Holds a floating heat sink down on a plug-in module, one clip a port, 400,000 a year. Heights are from 2.05 mm under the board's top face; y runs back from a point 36.075 mm behind the cage mouth. All in mm.

- Press the sink with 5 to 15 N while a module lifts it by 0.1 to 0.5, and stop it at about 0.6.
- Sink at rest: base 18 wide, top at 13.7, y −17.4 to 16.6. End ledges, top at 12.9, reach y −21.4 and 22.6.
- Its pins fill x ±8.1; a free gap crosses them from y 13.6 to 15.6.
- Front anchorage: two roof loops at x ±4.5, front faces at y −22.43, underside at 12.15, roof at 11.7.
- Rear anchorage: wall face at y 24.375, with barbs 1.1 wide and 0.34 proud at x ±4.5, their tips pointing down at 9.15.
- Neighbouring clips at 19 pitch.
- Light rods pass over the middle at 14.8.
- Fitted by hand, without tools.

Force over a lift of 0.5 in so little height needs a hard spring strip. I choose stainless spring steel 301, full hard, 0.2 thick, from a progressive die, with main bends on a radius of four thicknesses.

Two rails run outside the pins, with their undersides at 14.3. The sink's base meets them after 0.6, which is the stop. Flanges turned up along the rails stiffen them; over these the clip is 18.8 wide, so neighbours clear by 0.2.

Four tongues reach in from the end bars and press on the ledges. I estimate 5.2 N at a lift of 0.1 and 8.4 N at 0.5, to be tested. That is 8 N per mm, and it needs a preload of 4.4 N at rest: tongues that just touched the resting sink would press with only 0.8 to 4 N. So the program draws the clip free, with the kinks at the tongues' roots bent to 9.5° instead of the 2° at which the tips would just touch. This puts the tips nearly 0.6 below the ledges, of which about 0.55 is left once the skirt has risen by 0.05 to its barbs. The kinks have a radius of 1, which keeps the tongues' length: at 5 they would grow by 0.67, and the front tips, with 0.6 to spare, would run into the sink's base. The slits beside the tongues end round, but their roots may still yield slightly at full lift.

In front, two hooks reach 0.6 under the loops. At the rear, a skirt with two windows snaps over the barbs. A strap 0.8 wide ties the rails together through the gap in the pins.

CAD program (CadQuery, mm):

```python
"""Sink clip, drawn free: its tongues reach below the ledges of a resting sink. Its origin lies at its middle in x and y."""

from math import copysign, cos, degrees, radians, sin
import cadquery as cq

T = 0.25
CORNER = 0.4
PLAY = 0.05
PORT_H = 8.9
LENGTH, BOARD = 60.2, 2.05  # to the rear wall; seating plane
FLOOR = BOARD + 2 * T  # inner floor of the cage
CEILING = FLOOR + PORT_H
ROOF, BACK = CEILING + T, LENGTH + T
SIDES = (-1, 1)
BARB_L = 1.3
CATCH_W = 1.8
CATCH_L = 1.7
LOOP_X = 4.5
LOOP_W = 1
LOOP_H = 0.7
SINK_Y = 35.7
SINK_FRONT = -21
LEDGE_T, BASE_T = 1.2, 2
FLOAT = 0.6
LOOP_Y = SINK_Y + SINK_FRONT - PLAY - LOOP_W / 2  # middle of the roof loops, just in front of the sink
CLIP_T, CLIP_FRONT = 0.2, 11.5
CLIP_R = 4 * CLIP_T
CLIP_END = (BACK + CLIP_T - CLIP_FRONT) / 2  # from its middle to each end
CLIP_Y, DECK = CLIP_FRONT + CLIP_END, ROOF + BASE_T + FLOAT  # its middle; underside of the rails
CLIP_HALF, RAIL_X, RAIL_IN, RAIL_END_IN, RAIL_END_L = 8.75, 8.4, 8.2, 7.1, 4.4
FLANGE_L, FLANGE_H, FLANGE_RELIEF = 44, 1.1, 0.45
TONGUES = {-1: (5.4, 2.3, 0.05), 1: (4.4, 3, 1)}  # x, width, depth of their slits in the end bar
TONGUE_FLAT, TONGUE_ANGLE, TIP_W, TIP_L, TIP_ANGLE = 2.5, 48, 1.4, 0.3, 25
KINK_AT = 0.3
KINK = 2  # degrees, as it sits on a resting sink; slope and drop are worked out for this
TONGUE_FREE = 7.5  # degrees that the kink is bent further in the free part, for the preload
KINK_R = 1  # a wide kink would lengthen the tongue into the sink's base
CREST_W, LIP = 4.6, 0.2
HOOK_W, HOOK_Z, HOOK_GRIP = 2.5, ROOF + LOOP_H - T - CLIP_T, 0.6
SKIRT_Z, CLIP_BARB_Z = 8.1, 10.4
STRAP_Y, STRAP_W = 15, 0.8  # ties the rails between the last two rows of pins


def frame(origin, along, toward):
    """The place of a strip that runs along one way and bends toward another."""
    return cq.Location(cq.Plane(origin, along, cq.Vector(along).cross(cq.Vector(toward))))


def beside(place, offset):
    """The point at an offset to the left of a place on a strip's middle line."""
    x, y, way = place
    return x - offset * sin(way), y + offset * cos(way)


def strip(steps, width, t=T, tip=None):
    """A bent strip, from its middle line: along +x, bending toward +y. It may end in a taper: length, end width."""
    x, y, way = 0, 0, 0
    places = [(x, y, way)]  # the start, then the middle and the end of each flat and bend
    for flat, angle, radius in steps:
        if flat:
            places += [(x + d * cos(way), y + d * sin(way), way) for d in (flat / 2, flat)]
            x, y, way = places[-1]
        if angle:
            r = copysign(radius + t / 2, angle)
            cx, cy = x - r * sin(way), y + r * cos(way)
            places += [(cx + r * sin(a), cy - r * cos(a), a)
                       for a in (way + radians(angle) / 2, way + radians(angle))]
            x, y, way = places[-1]

    outline = cq.Workplane("XY", origin=(0, 0, -width / 2)).moveTo(0, -t / 2)
    for offset, row in ((t / 2, places), (-t / 2, places[::-1])):
        outline = outline.lineTo(*beside(row[0], offset))
        for middle, end in zip(row[1::2], row[2::2]):
            if middle[2] == end[2]:
                outline = outline.lineTo(*beside(end, offset))
            else:
                outline = outline.threePointArc(beside(middle, offset), beside(end, offset))
    part = outline.close().extrude(width)

    if tip:
        plane = cq.Plane((*beside((x, y, way), -t / 2), 0), (cos(way), sin(way), 0), (-sin(way), cos(way), 0))
        part = part.union(
            cq.Workplane(plane)
            .polyline([(0, -width / 2), (tip[0], -tip[1] / 2), (tip[0], tip[1] / 2), (0, width / 2)])
            .close()
            .extrude(t)
        )
    return part.val()


run, deck_mid, bar = CLIP_END - CLIP_T - CLIP_R, DECK + CLIP_T / 2, CLIP_END - CLIP_T / 2
top, foot, slope = DECK - CLIP_R, HOOK_Z + CLIP_T + CLIP_R, radians(KINK + TONGUE_ANGLE)
to_loop = LOOP_Y - LOOP_W / 2 - (CLIP_Y - run)
knee = [(KINK_AT, KINK + TONGUE_FREE, KINK_R), (TONGUE_FLAT, TONGUE_ANGLE, CLIP_R)]
drop = (DECK - ROOF - LEDGE_T - TONGUE_FLAT * sin(radians(KINK)) - (2 * CLIP_R + CLIP_T) * (1 - cos(slope))) / sin(slope)

# rails and strap
relief_y, rail_end_y = FLANGE_L / 2 + FLANGE_RELIEF, run - RAIL_END_L
clip = (
    cq.Workplane("XY", origin=(0, 0, DECK))
    .polyline([
        (RAIL_END_IN, run), (CLIP_HALF, run), (CLIP_HALF, relief_y), (RAIL_X, relief_y),
        (RAIL_X, -relief_y), (CLIP_HALF, -relief_y), (CLIP_HALF, -run), (RAIL_END_IN, -run),
        (RAIL_END_IN, -rail_end_y), (RAIL_IN, -rail_end_y), (RAIL_IN, rail_end_y), (RAIL_END_IN, rail_end_y),
    ])
    .close()
    .extrude(CLIP_T)
    .mirror("YZ", union=True)
    .union(cq.Workplane("XY", origin=(0, STRAP_Y, DECK)).rect(2 * RAIL_IN, STRAP_W).extrude(CLIP_T))
)

# flanges
flange = strip([(0, 90, CLIP_R)], FLANGE_L, CLIP_T, tip=(FLANGE_H - CLIP_R, FLANGE_L - CORNER))
for side in SIDES:
    clip = clip.union(flange.moved(frame((side * RAIL_X, 0, deck_mid), (side, 0, 0), (0, 0, 1))))

for end, low in ((-1, foot), (1, SKIRT_Z)):
    tongue_x, tongue_w, depth = TONGUES[end]
    slit = RAIL_END_IN - tongue_x - tongue_w / 2
    arms = [(side * x, width) for side in SIDES
            for x, width in (((CLIP_HALF + RAIL_END_IN) / 2, CLIP_HALF - RAIL_END_IN), (tongue_x, tongue_w))]

    # end bar, with a round relief on each side of a tongue
    inner, outer, step = tongue_x - tongue_w / 2, tongue_x + tongue_w / 2, top - depth
    half = (
        cq.Workplane("XZ", origin=(0, end * bar + CLIP_T / 2, 0))
        .moveTo(0, low)
        .lineTo(CLIP_HALF, low)
        .lineTo(CLIP_HALF, top)
        .lineTo(RAIL_END_IN, top)
        .lineTo(RAIL_END_IN, step)
        .threePointArc((RAIL_END_IN - slit / 2, step - slit / 2), (outer, step))
        .lineTo(outer, top)
        .lineTo(inner, top)
        .lineTo(inner, step)
        .threePointArc((inner - slit / 2, step - slit / 2), (inner - slit, step))
        .lineTo(0, step)
        .close()
    )
    if end > 0:
        half = half.moveTo(LOOP_X, CLIP_BARB_Z - BARB_L + CATCH_L / 2).rect(CATCH_W, CATCH_L)
    clip = clip.union(half.extrude(CLIP_T).mirror("YZ", union=True))

    for x, width in arms:
        bend = strip([(0, 90, CLIP_R)], width, CLIP_T)
        clip = clip.union(bend.moved(frame((x, end * run, deck_mid), (0, end, 0), (0, 0, -1))))

    # spring tongues
    for side in SIDES:
        place = frame((side * tongue_x, end * run, deck_mid), (0, -end, 0), (0, 0, -1))
        clip = clip.union(strip([*knee, (drop / 3, 0, 0)], tongue_w, CLIP_T).moved(place))
        clip = clip.union(
            strip([*knee, (drop, -degrees(slope) - TIP_ANGLE, CLIP_R), (TIP_L, 0, 0)], TIP_W, CLIP_T).moved(place)
        )

# crest and lips of the front bar
clip = clip.union(
    cq.Workplane("XY", origin=(0, -bar, (foot + top) / 2)).box(CREST_W, CLIP_T, top - foot)
)
clip = clip.union(
    strip([(0, 90, CLIP_R), (LIP, 0, 0)], CREST_W, CLIP_T).moved(frame((0, -bar, top), (0, 0, 1), (0, 1, 0)))
)

# it butts on the loops: the skirt can't slide off its barbs
clip = clip.union(
    strip([(0, 90, CLIP_R), (to_loop - PLAY, 0, 0)], 2 * CLIP_HALF, CLIP_T)
    .moved(frame((0, -bar, foot), (0, 0, -1), (0, 1, 0)))
)

# hooks
hook_l = to_loop + HOOK_GRIP
clip = clip.union(
    cq.Workplane("XY", origin=(0, hook_l / 2 - run, HOOK_Z))
    .pushPoints([(side * LOOP_X, 0) for side in SIDES])
    .rect(HOOK_W, hook_l)
    .extrude(CLIP_T)
)

result = clip
```
